Please design the cover for the middle of a robot wheel. It keeps mud and water off the axle bolt, and comes off when that bolt has to be undone.

Datum: the rim's outer face on the wheel's axis, z outward. The rim has a 40 mm bore there, in a flat land 52 mm across; outside the land the face is curved. In the bore, the bolt's head reaches z -3.7 and is 15 mm across its corners. A washer of 28 mm diameter lies with its face at z -9, and the wheel hub fills the bore from z -13 inward. Five M8 bolts on an 84 mm circle hold the wheel to the hub; their heads are 14 mm across.

It carries no load, but sees hosing, grit and knocks against kerbs, and turns with the wheel at 75 rpm. Nothing may stand more than 6 mm out of the face. We need 800 a year.

The rim offers only a plain bore, so the cap holds by a press fit: its skirt is 40.08 mm across in the 40 mm bore. That needs no screw or clip. The cap can't be prised out from the front, though: its disc lies flat on the land right out to the edge, so a lever finds no gap, and the fit grips with some 2.8 kN (at a friction of 0.2). To reach the axle bolt, undo the five wheel bolts instead: their heads come no nearer the axis than 42 - 7 = 35 mm, and the disc ends at 26 mm. The wheel then comes off with the cap in it and leaves the axle bolt bare. The cap itself is driven out from behind, through the open bore, with a block of 33 mm diameter against its disc.

The skirt goes 7 mm deep, which stops 6 mm short of the hub. It is hollow to 34 mm diameter, so it clears the 28 mm washer and the bolt's head, and its thin wall gives a little as it is pressed in. A 1 mm lead-in starts it straight.

The disc outside is 52 mm across, as wide as the flat land, and 3.5 mm thick with a bevelled rim, so a kerb tends to slide off it. A shallow ring groove marks its face.

It is round throughout and turned from 6061-T6, left bare.

The part in FreeCAD (millimetres):

```python
"""Hub cap."""

import FreeCAD as App
import Part
from FreeCAD import Vector

SPIGOT_D = 40
CAP_SKIRT = 7
CAP_GROOVE = (15, 3, 0.5)


def corners(x, y, at=(0, 0)):
    return [(at[0] + sx * x, at[1] + sy * y) for sx, sy in ((-1, -1), (1, -1), (1, 1), (-1, 1))]


def turned(rows):
    """Revolves rows of (radius, z) about z."""
    points = [Vector(r, 0, z) for r, z in rows]
    profile = Part.Face(Part.makePolygon(points + points[:1]))
    return profile.revolve(Vector(0, 0, 0), Vector(0, 0, 1), 360)


plug, (r, width, depth) = SPIGOT_D / 2 + 0.04, CAP_GROOVE
cap = turned([(17, -CAP_SKIRT), (plug - 0.5, -CAP_SKIRT), (plug, 1 - CAP_SKIRT), (plug, 0), (26, 0), (26, 2), (24.5, 3.5), (0, 3.5), (0, 0), (17, 0)])
cap = cap.cut(turned(corners(width / 2, depth, (r, 3.5))))

result = cap
Part.show(result)
```
